In a screw compressor, the male rotor's discharge end runs in a roller bearing and a ball bearing. We need the part that stands between their outer rings and feeds both with oil. Distances run from the roller bearing's ring.

- Housing: 80 mm bore, ending at 7.5 mm in a step to 93 mm.
- Ball bearing: outer ring 90 mm across, nominally at 8 mm. It must not touch the step.
- Length must be adjustable, so that the ball bearing's ring ends 0.1 mm proud of the housing.
- Oil arrives through a 5 mm hole in the bore, centred at 4 mm. The pair needs about 1.1 l/min at a 12 bar difference.
- A cage turns beside it, up to 69 mm across.
- Axial load: 15 kN of clamping plus an estimated 4.6 kN of gas thrust.
- Oil at about 80 °C.
- 3,000 a year.

Two jobs meet here: passing thrust from one outer ring to the other, and metering oil. A plain ring turned from C45 does both, and its faces are ground to length at assembly, so the housing's depth need not be held to hundredths.

It is 8 mm long. That leaves 0.5 mm between the ball bearing and the housing's step, so thrust goes through the ring alone. The outside is 79.97 mm, a close fit that limits leakage past the groove. The 71 mm bore clears the cage.

A groove 3 mm wide and 1.5 mm deep lies over the oil hole. It carries oil all the way round, so the ring can go in at any angle. One 0.8 mm hole leads inward: 0.5 mm² x 0.7 x 52 m/s is 1.1 l/min.

The groove is the weakest section, at 694 mm². With 19.6 kN it sees 28 MPa.

CAD program (FreeCAD, mm):

```python
"""Male oil ring."""

import FreeCAD as App
import Part
from FreeCAD import Vector

PX = Vector(1, 0, 0)
NJ208, B7308 = (40, 80, 18, 11, 14, 49.5, 54), (40, 90, 23, 15.1, 12)
OIL_RING_X = 297
BEARING_END = 328
OIL_HOLE_D, OIL_RING_PLAY, OIL_RING_WALL, OIL_GROOVE = 0.8, 0.03, 4.5, (3, 3)  # one hole gives each discharge bearing set 1.1 l/min; the groove: under the outside, width
JET_X = 301


def barrel(d, low, high):
    """A round step about z."""
    return Part.makeCylinder(d / 2, high - low, Vector(0, 0, low))


def recess(root, low, high, outside=200):
    """The ring that a groove takes away."""
    return barrel(outside, low, high).cut(barrel(root, low, high))


roller = NJ208
ball = B7308

outside, wide, middle = roller[1] - OIL_RING_PLAY, BEARING_END - ball[2] - OIL_RING_X, JET_X - OIL_RING_X
under, groove = OIL_GROOVE
ring = barrel(outside, 0, wide)
ring = ring.cut(barrel(roller[1] - 2 * OIL_RING_WALL, 0, wide))
ring = ring.cut(recess(outside - under, middle - groove / 2, middle + groove / 2))
ring = ring.cut(Part.makeCylinder(OIL_HOLE_D / 2, outside, Vector(0, 0, middle), PX))

result = ring
Part.show(result)
```
